A vacuum tool hangs under a lifting arm and must drop 4 mm when a part's weight comes on it; that tells the arm that the part hangs. It slides on a fixed, greased steel pin of 24.92 mm. You design the bearing between pin and tool. It sits in a 32 mm hole in the tool's 12 mm top plate.

Heights from that plate's underside, with the tool up: a fixed plate lies 42 above. Below, a coil spring, 41 outside and 34 inside, pushes the tool, which weighs 140 N, up with 165 N, and with 184 N once it is down; its lower washer is 51 below and comes 4 nearer when the tool drops.

The part's centre of gravity may be 200 mm to one side of the pin, and the tool must still slide. Once it is down, four stops, 51 to each side of the pin, carry the weight, but a part centred further out still tips the tool against the pin. 120 a year.

The danger is jamming like a drawer. A weight at a distance e from the pin presses the bush's two ends against it, and without the spring it would slide while e is less than length / (2 x friction). With a cautious 0.18 for greased bronze, 200 mm needs 72 mm of length. The plate's own 12 mm would jam at 33.

So the bush is 80 long and sticks out on both sides: 38 up, which leaves 4 under the fixed plate, and 42 down, inside the spring. It stays 5 off the washer when the tool is down.

As drawn, that fails with light parts. At 200 mm, friction in 80 mm of bronze takes 90% of a part's weight, and the rest must still beat the spring, which at the end of the drop pushes 44 N more than the tool weighs. So a part under 440 N, or 45 kg, can hang with the tool only part of the way down, and under 250 N, or 25 kg, with the tool still up, as the spring starts with 25 N over. The arm then takes it for set down and lets it be released.

I find no cure on this pin. For 5 kg to draw the tool down, friction must stay under 0.02, which no sliding bush surely does. Rollers don't fit: between the pin and the 32 mm hole there are 3.5 a side, for them and the wall round them. So the lead engineer must decide whether the pin may change, and this bush must not be made before that.

I propose rolling: a cage of 3 mm rollers, 70 long, between a smooth, hardened 19 mm pin and this bush in hardened steel, with its 25 mm bore ground to suit the rollers. The pressure grows toward the cage's ends, so two thirds of its length count, 47 mm. At a friction of 0.01, that takes 2 x 0.01 x 200 / 47 = 9% of the weight, and 44 / 0.91 = 48 N, or 5 kg, then draws the tool down.

The cage must also bear the tipping, 1.5 N m for each kilogram at 200 mm. For the 100 kg that the arm lifts, that is 150 N m, or 150 / 0.047 = 3.2 kN on each half of the cage. Balls of 3 mm dent hardened steel from about 60 N; with a tenth of 130 balls under load, a half would bear only 0.8 kN. So it needs profiled rollers, as in die sets, in a cage that its maker rates for 150 N m.

Pin, washer, cage and bush must change together. The thinner pin needs a 24 mm collar to seat it under the fixed plate. At its lower end, the spring's washer with its 17 mm hole would have a seat only 1 wide, and the pin's chamfer would take that; an M12 thread there and a washer with a 13 mm hole make it 3. The bush then also needs a lip at its foot, to hold the cage.

The seat is 32.05 for a press fit, with a taper above it to start it straight. The rest is 31.5, which passes the hole and centres the spring. A 44 mm collar, 3 thick, stops against the plate and seats the spring.

As drawn, it is turned from cored phosphor bronze bar. Pressing closes the bore a little, so it is reamed to 25 afterwards. A hardened steel bush would be ground after pressing, for the same reason.

The part in FreeCAD (millimetres):

```python
"""Float bush. Its collar lies under the tool's top plate at z = 0, and seats the spring."""

import FreeCAD as App
import Part
from FreeCAD import Vector

LEAD_IN, EDGE = 1, 0.5  # half the length of the taper over the seat; chamfer of the ends
GLAND_PLAY = 0.5  # off the hole's diameter, above and below the seat
FOOT_T = 12
FLOAT_PIN_D = 25
FLOAT_BUSH_D = 32
FLOAT_BUSH_UP = 38
FLOAT_BUSH_DOWN = 42
FLOAT_COLLAR = (44, 3)
FLOAT_GRIP = 0.05

bore_r = FLOAT_PIN_D / 2
seat_r = (FLOAT_BUSH_D + FLOAT_GRIP) / 2
gland_r = (FLOAT_BUSH_D - GLAND_PLAY) / 2
collar_r = FLOAT_COLLAR[0] / 2

# Half section as (radius, z), from the bore's lower end round the outside
section = [
    (bore_r + EDGE, -FLOAT_BUSH_DOWN),
    (gland_r, -FLOAT_BUSH_DOWN),
    (gland_r, -FLOAT_COLLAR[1]),
    (collar_r, -FLOAT_COLLAR[1]),
    (collar_r, 0),
    (seat_r, 0),
    (seat_r, FOOT_T),
    (gland_r, FOOT_T + 2 * LEAD_IN),
    (gland_r, FLOAT_BUSH_UP - EDGE),
    (gland_r - EDGE, FLOAT_BUSH_UP),
    (bore_r + EDGE, FLOAT_BUSH_UP),
    (bore_r, FLOAT_BUSH_UP - EDGE),
    (bore_r, -FLOAT_BUSH_DOWN + EDGE),
]
points = [Vector(r, 0, z) for r, z in section]
profile = Part.Face(Part.makePolygon(points + points[:1]))

result = profile.revolve(Vector(0, 0, 0), Vector(0, 0, 1), 360)
Part.show(result)
```
